Job: to route the test air of a bottle tester. Air comes in from a regulator, one valve lets it into the bottle, another lets it out again. A pressure sensor must read the bottle through its own line, not through the flowing air.

Connections, from the part's centre on the tray's floor:
- Supply and bottle lines: G1/8 fittings.
- Two solenoid valves with 25 × 25 mm flanges; each has two 2.5 mm ports 16 mm apart and, across them, two M3 screws 18 mm apart.
- Relief valve, G1/8, on the supply side.
- Sensor, G1/8, with an M5 fitting for its line.
- The vented air leaves through a G1/8 silencer, screwed into the block from below through an 18 mm hole in the floor at (-24, -8).
- Screws come up through the floor at (-5, 0) and (25, 0), M4.

Pressure is 3.5 bar at most, in filtered air that may come back damp from the bottle. Height available is 128 mm, with valves 46 mm high on top. Yearly need: 12.

Two valves, a relief valve and a sensor would need a nest of tees. One drilled aluminium block replaces them, milled from bar at this volume. At 3.5 bar the ports, not strength, set its size: 80 × 40 × 30 mm.

Two 6 mm galleries run at mid-height, 16 mm apart like the valves' ports, one from each end. Each is blind, so there is nothing to plug. The supply gallery stops under the fill valve at x = 2. The bottle gallery passes the vent valve at x = -24 and ends under the fill valve too. The valves stand 26 mm apart, which leaves 1 mm between their flanges.

The vent's second port drops straight to a G1/8 thread over the hole in the floor. The relief port enters the supply gallery from the side. The sensor's port at x = 28 meets only its own M5 side port; nearly 18 mm of metal separates it from the bottle gallery.

CAD program (build123d, mm):

```python
"""Manifold. Inlet gallery at -y, bottle gallery at +y; the fill valve joins them, and the vent valve opens the bottle's to a silencer under the tray."""

from build123d import *

PITCH = {3: 0.5, 4: 0.7, 5: 0.8, 6: 1, 8: 1.25}
G18 = 9.73
G18_CORE = 8.8
POINT = 0.3  # height of a drill's point, in diameters
MANIFOLD_L = 80
MANIFOLD_W = 40
MANIFOLD_H = 30
GALLERY_D, GALLERY_Y, GALLERY_Z, SEAT_D = 6, 8, 15, 2.5
VENT_X, FILL_X, SENSE_X, RELIEF_X, SEAT_SCREW = -24, 2, 28, 20, 9
MANIFOLD_HOLES = [(-5, 0), (25, 0)]
PORT_DEEP, SEAT_TAP = 8, 7
AIR_D = 4
SENSE_TAP = 6
UP, DOWN, LEFT, RIGHT, NEAR, FAR = (0, 0, 1), (0, 0, -1), (-1, 0, 0), (1, 0, 0), (0, -1, 0), (0, 1, 0)


def at(origin, way=UP, x=None):
    """A place whose z points along way."""
    return Plane(origin=origin, z_dir=way, x_dir=x or (FAR if abs(Vector(way).X) > 0.9 else RIGHT)).location


def block(x0, x1, y0, y1, z0, z1, mode=Mode.ADD):
    with Locations((x0, y0, z0)):
        Box(x1 - x0, y1 - y0, z1 - z0, align=Align.MIN, mode=mode)


def turned(outline, mode=Mode.ADD):
    """Revolves an outline of (diameter, z) about z."""
    add(Solid.revolve(Face(Wire.make_polygon([(d / 2, 0, z) for d, z in outline])), 360, Axis.Z), mode=mode)


def bored(d, deep, lead=0):
    """A flat-bottomed hole down from z = 0, with a lead-in."""
    mouth = [(d + 2 * lead, 0), (d, -lead)] if lead else [(d, 0)]
    turned([(0, 0), *mouth, (d, -deep), (0, -deep)], Mode.SUBTRACT)


def drilled(d, deep):
    turned([(0, 0), (d, 0), (d, -deep), (0, -deep - POINT * d)], Mode.SUBTRACT)


def tapped(m, deep):
    """A blind coarse thread, drilled three pitches deeper."""
    bored(m, deep)
    drilled(m - PITCH[m], deep + 3 * PITCH[m])


def shifted(points, by):
    return [(x + by[0], y + by[1]) for x, y in points]


def pair(half, centre=(0, 0)):
    return shifted([(-half, 0), (half, 0)], centre)


SEAT_SCREWS = pair(SEAT_SCREW, (VENT_X, 0)) + pair(SEAT_SCREW, (FILL_X, 0))

end, side, drop = MANIFOLD_L / 2, MANIFOLD_W / 2, MANIFOLD_H - GALLERY_Z
with BuildPart() as manifold:
    block(-end, end, -side, side, 0, MANIFOLD_H)
    for place, reach in ((at((end, -GALLERY_Y, GALLERY_Z), RIGHT), end - FILL_X + 2), (at((-end, GALLERY_Y, GALLERY_Z), LEFT), end + FILL_X + 2)):
        with Locations(place):
            bored(G18, PORT_DEEP)
            drilled(G18_CORE, PORT_DEEP + 2)
            drilled(GALLERY_D, reach)
    with Locations(*[(x, y, MANIFOLD_H) for x in (VENT_X, FILL_X) for y in (-GALLERY_Y, GALLERY_Y)]):
        drilled(SEAT_D, drop)
    with Locations(at((VENT_X, -GALLERY_Y, 0), DOWN)):
        bored(G18, PORT_DEEP)
        drilled(G18_CORE, PORT_DEEP + 2)
        drilled(AIR_D, GALLERY_Z + 1)
    with Locations(at((RELIEF_X, -side, GALLERY_Z), NEAR)):
        bored(G18, PORT_DEEP)
        drilled(G18_CORE, PORT_DEEP + 2)
    with Locations((SENSE_X, GALLERY_Y, MANIFOLD_H)):  # the sensor has its own line from the bottle
        bored(G18, PORT_DEEP)
        drilled(G18_CORE, drop + 3)
    with Locations(at((SENSE_X, side, GALLERY_Z), FAR)):
        bored(5, SENSE_TAP)
        drilled(4.2, side - GALLERY_Y - 2)
    with Locations(*[(x, y, MANIFOLD_H) for x, y in SEAT_SCREWS]):
        tapped(3, SEAT_TAP)
    with Locations(*[at((x, y, 0), DOWN) for x, y in MANIFOLD_HOLES]):
        tapped(4, PORT_DEEP)

result = manifold.part
```
